A small boat thruster needs a duct round its propeller, which also ties motor base, tail cone and mounting bracket together.

Datum: the shaft's axis, z forward.

- Propeller: 92 mm across, blades centred at z = -16, both directions of thrust, up to 54 N.
- Four struts from the motor base end in shoes at z = -3 to 7, and four from the tail cone at z = -45 to -35. All stand at 45 degrees to the mounting. Shoes are 10 mm wide and reach a radius of 52; 2.9 mm tapping screws enter them from outside.
- Weed ribs on the nose begin at z = 8.6.
- The bracket is a flat plate 62 mm from the axis, with four M4 screws on a 20 mm square centred at z = -20.
- Always wet, with sand; the tip gap must stay small and even.
- 200 a year.

The tip gap decides the material. Acetal takes up little water and turns to a true bore, so I can run 1 mm round the blades: 94 mm inside. At 200 a year I turn it from a slice of tube and mill the rest.

The duct runs from z = -46 to 8, so it holds both sets of shoes and stops short of the ribs. Both ends flare by 2 mm in radius over 12 mm, since water enters from either side. The bore stays straight where the blades run.

The outside is 112 mm. Eight pockets, open at the ends, take the shoes with 0.15 mm outside them and leave 3.85 mm of wall under the screws' heads.

A 32 mm square pad reaches the bracket. Thrust tips it with 54 N × 62 mm = 3.3 N m, or 84 N per screw, so it gets holes for threaded inserts rather than threads in the plastic.

The part in build123d (millimetres):

```python
"""Nozzle."""

from build123d import *

UP = (0, 0, 1)
FORE = (1, 0, 0)
HANGING = (Align.CENTER, Align.CENTER, Align.MAX)
PAD_X = 62
PAD_W = 32
PAD_Z = (-36, -4)
PAD_HOLES = [(y, z) for y in (-10, 10) for z in (-10, -30)]
NOZZLE_R, NOZZLE_OUT_R, NOZZLE_Z = 47, 56, (-46, 8)
FLARE, FLARE_L, FLARE_ROUND, NOZZLE_LIP, NOZZLE_EDGE = 2, 12, 20, 3, 2
SHOE_R, SHOE_W, SHOE_CORNER, POCKET_PLAY, ARM_SHOE_Z, VANE_SHOE_Z = (41, 52), 10, 2.5, 0.15, (-3, 7), (-45, -35)
SHOE_HOLE = 3.2
SHOE_ANGLES = (45, 135, 225, 315)
POCKET_R, POCKET_W, PAD_INSERT_HOLE = SHOE_R[1] + POCKET_PLAY, SHOE_W + 3 * POCKET_PLAY, (5, 8)


def middle(pair):
    return (pair[0] + pair[1]) / 2


def span(pair):
    return pair[1] - pair[0]


def at(origin, z_dir=UP, x_dir=None):
    """A place whose z points along z_dir: for a screw, the way of its head."""
    return Plane(origin=origin, x_dir=x_dir, z_dir=z_dir).location


def patch(x, y, radius=0):
    """A rectangle between two pairs of limits."""
    with BuildSketch() as sketch:
        with Locations((middle(x), middle(y))):
            RectangleRounded(abs(span(x)), abs(span(y)), radius) if radius else Rectangle(abs(span(x)), abs(span(y)))
    return sketch.sketch


def outline(points, radii=()):
    """A polygon whose first corners are rounded by radii."""
    with BuildSketch() as sketch:
        Polygon(*points, align=None)
        for point, radius in zip(points, radii):
            if radius:
                fillet(sketch.vertices().sort_by_distance(point)[0], radius)
    return Sketch([face if face.normal_at().Z > 0 else -face for face in sketch.faces()])


def shoe_screws(z):
    return [Rot(0, 0, a) * at((NOZZLE_OUT_R, 0, middle(z)), FORE) for a in SHOE_ANGLES]


def pad_section():
    """The nozzle's outside where it carries the mounting pad."""
    with BuildSketch() as section:
        Circle(NOZZLE_OUT_R)
        add(patch((0, PAD_X), (-PAD_W / 2, PAD_W / 2)))
        fillet(section.vertices().group_by(Axis.X)[-2], 7)
        fillet(section.vertices().group_by(Axis.X)[-1], 3)
    return section.sketch


(rear, front), mouth = NOZZLE_Z, NOZZLE_R + FLARE
wall = outline([(NOZZLE_R, front - FLARE_L), (mouth, front), (NOZZLE_OUT_R, front), (NOZZLE_OUT_R, rear), (mouth, rear), (NOZZLE_R, rear + FLARE_L)],
               (FLARE_ROUND, NOZZLE_LIP, NOZZLE_EDGE, NOZZLE_EDGE, NOZZLE_LIP, FLARE_ROUND))
pocket = patch((SHOE_R[0] - SHOE_CORNER, POCKET_R), (-POCKET_W / 2, POCKET_W / 2), SHOE_CORNER)
with BuildPart() as nozzle:
    extrude(Plane.XY.offset(PAD_Z[0]) * pad_section(), span(PAD_Z))
    Hole(mouth)
    revolve(Plane.XZ * wall, Axis.Z)
    with Locations(*[at((PAD_X, y, z), FORE) for y, z in PAD_HOLES]):
        Cylinder(PAD_INSERT_HOLE[0] / 2, PAD_INSERT_HOLE[1], align=HANGING, mode=Mode.SUBTRACT)  # M4 inserts
    for z in ((ARM_SHOE_Z[0], front), (rear, VANE_SHOE_Z[1])):
        for a in SHOE_ANGLES:
            extrude(Location((0, 0, z[0]), (0, 0, a)) * pocket, span(z), mode=Mode.SUBTRACT)
    with Locations(*shoe_screws(ARM_SHOE_Z), *shoe_screws(VANE_SHOE_Z)):
        Cylinder(SHOE_HOLE / 2, NOZZLE_OUT_R - SHOE_R[0], align=HANGING, mode=Mode.SUBTRACT)

result = nozzle.part
```
